- Holds the clamp that grips a cable harness inside a robot's base, just before it leaves upward.
- Datum: the axis of the 32 mm cable hole, at the deck's underside; x points to the rear.
- Deck: two M4 screws come down through it at x = 10, y = ±23.
- A plastic liner, 31.8 mm across, hangs 3.5 mm through the hole.
- Clamp: a P-clip for a 16 mm bundle, flat against a vertical face at x = -23, facing rearward. Its M4 screw sits at y = 17, 37 mm down.
- Way in: a rear window 124 x 108 mm. Nobody can hold a nut in there.
- Allow 100 N of downward pull on the harness.

Both fastenings have to work without nuts, so the anchor carries the threads itself. It is cut by laser from 3 mm DC01, bent once, tapped and zinc plated. Three millimetres give an M4 about four turns.

The flat part lies under the deck as a fork. Its slot is 34 mm wide and open to the rear, so it passes the liner, and its two arms carry the deck screws. The leg hangs from the closed end, 60 mm wide at the bend and 48 at the foot, and offers the clamp its flat face.

The slot's closed end is at x = -16.5, 0.6 mm from the liner. The 4.5 mm clearance holes in the deck let the anchor sit 0.25 mm too far back, which still leaves 0.35 mm. A slot that ended level with the edge of the cable hole would stand only 0.1 mm from the liner, and the anchor could block it.

The pull acts 13 mm in front of the hole's axis and the screws hold 10 mm behind it. That makes 100 x 23 = 2,300 N mm on the arms. Across the two tapped holes 18 x 3 mm of steel remain, so the stress is 85 MPa, which DC01 bears.

The whole piece is 60 mm wide and 44 high, and goes in through the window.

CAD program (build123d, mm):

```python
"""Cable anchor. z = 0 is the fork's underside, 3 mm below the deck's underside; x and y start at the cable hole's axis."""

from collections import namedtuple
from math import radians, tan
from build123d import *

DOWN = (0, 0, -1)
FRONT = (-1, 0, 0)
PITCH = {3: 0.5, 4: 0.7, 5: 0.8, 6: 1.0, 8: 1.25, 10: 1.5, 12: 1.75}
TAP_DRILL = {3: 2.5, 4: 3.3, 5: 4.2, 6: 5.0, 8: 6.8, 10: 8.5, 12: 10.2}
POINT_ANGLE = 140
REAM_STOCK = 0.2
Holes = namedtuple("Holes", "name mouths way d depth tap blind head sink ream", defaults=(False, False, None, None, False))


def both_sides(places, z):
    return [(x, side * y, z) for x, y in places for side in (-1, 1)]


CABLE_X, CABLE_HOLE = 136, 32
ANCHOR_SCREWS = [(146, 23)]
SHEET_T = 3
Clip = namedtuple("Clip", "bore band width tail")
HARNESS_P_CLIP = Clip(16, 2, 12, 17)
ANCHOR_X, ANCHOR_DROP, ANCHOR_W = 113, 34, 48
SLOT_PLAY = 0.5  # from the cable hole's edge to the slot's closed end: the deck screws' clearance lets the anchor shift 0.25


def outline(corners, plane=Plane.XY):
    """A polygon on a plane; a third number rounds that corner."""
    with BuildSketch() as sketch:
        Polygon(*[c[:2] for c in corners], align=None)
        for u, v, r in (c for c in corners if len(c) > 2):
            fillet(sketch.vertices().sort_by_distance((u, v, 0))[0], r)
    face = sketch.sketch.face()
    return plane * (face if face.normal_at().Z > 0 else -face)


def drill_size(holes):
    return TAP_DRILL[holes.d] if holes.tap else round(holes.d - REAM_STOCK, 1) if holes.ream else holes.d


def drilled_depth(holes):
    """How far the drill's full diameter goes: three pitches past a blind thread, and a little past a reamer."""
    return holes.depth + (0 if not holes.blind else 3 * PITCH[holes.d] if holes.tap else 1.5 if holes.ream else 0)


def drill(*sets):
    for holes in sets:
        r, core, end = holes.d / 2, drill_size(holes) / 2, drilled_depth(holes)
        mouth = [(0, 0), (r, 0)]
        if holes.head:
            mouth = [(0, 0), (holes.head[0] / 2, 0), (holes.head[0] / 2, holes.head[1]), (r, holes.head[1])]
        if holes.sink:
            mouth = [(0, -0.2), (holes.sink / 2 + 0.2, -0.2), (r, holes.sink / 2 - r)]
        tip = [(core, holes.depth), (core, end), (0, end + core / tan(radians(POINT_ANGLE / 2)))] if holes.blind else [(0, holes.depth)]
        cutter = Solid.revolve(outline([*mouth, (r, holes.depth), *tip], Plane.XZ), 360, Axis.Z)
        with Locations(*[Plane(m, z_dir=holes.way).location for m in holes.mouths]):
            add(cutter, mode=Mode.SUBTRACT)


def turned_down(u, thickness, drop, start):
    """The section of a flange bent down from a sheet on z = 0, its inside at u, with a bend radius of one thickness."""
    return [(start, 0), (u, 0, thickness), (u, thickness - drop), (u + thickness, thickness - drop), (u + thickness, thickness, 2 * thickness), (start, thickness)]


def anchor_plan():
    """The fork that lies under the deck, round the cable hole."""
    x, y = ANCHOR_SCREWS[0]
    half = [(ANCHOR_X + SHEET_T, y + 7), (x + 6, y + 7, 3), (x + 6, y - 6, 2), (CABLE_X - CABLE_HOLE / 2 - SLOT_PLAY, y - 6, 12)]
    with BuildSketch(Plane((-CABLE_X, 0, 0))) as fork:
        add(outline(half + [(c[0], -c[1], *c[2:]) for c in reversed(half)]))
    return fork.sketch


ANCHOR_TAP = Holes("clamp screw", [(ANCHOR_X - CABLE_X, HARNESS_P_CLIP.tail, -ANCHOR_DROP)], FRONT, 4, SHEET_T, tap=True)
ANCHOR_FIX = Holes("deck screws", both_sides([(x - CABLE_X, y) for x, y in ANCHOR_SCREWS], SHEET_T), DOWN, 4, SHEET_T, tap=True)


def anchor_leg(top):
    """The leg that hangs from it and carries the harness clamp: across, and up."""
    y = ANCHOR_SCREWS[0][1] + 7
    half = [(y, top), (y, -13, 2), (ANCHOR_W / 2, -20, 2), (ANCHOR_W / 2, -ANCHOR_DROP - 7, 4)]
    return half + [(-c[0], *c[1:]) for c in reversed(half)]


reach = CABLE_X - ANCHOR_X
with BuildPart() as anchor:
    extrude(outline([(-u, *rest) for u, *rest in turned_down(reach, SHEET_T, 3 * SHEET_T, reach - SHEET_T - 1)], Plane.XZ), ANCHOR_SCREWS[0][1] + 7, both=True)
    extrude(anchor_plan(), SHEET_T)
    extrude(outline(anchor_leg(-SHEET_T), Plane.YZ.offset(-reach - SHEET_T)), SHEET_T)
    drill(ANCHOR_TAP, ANCHOR_FIX)

result = anchor.part
```
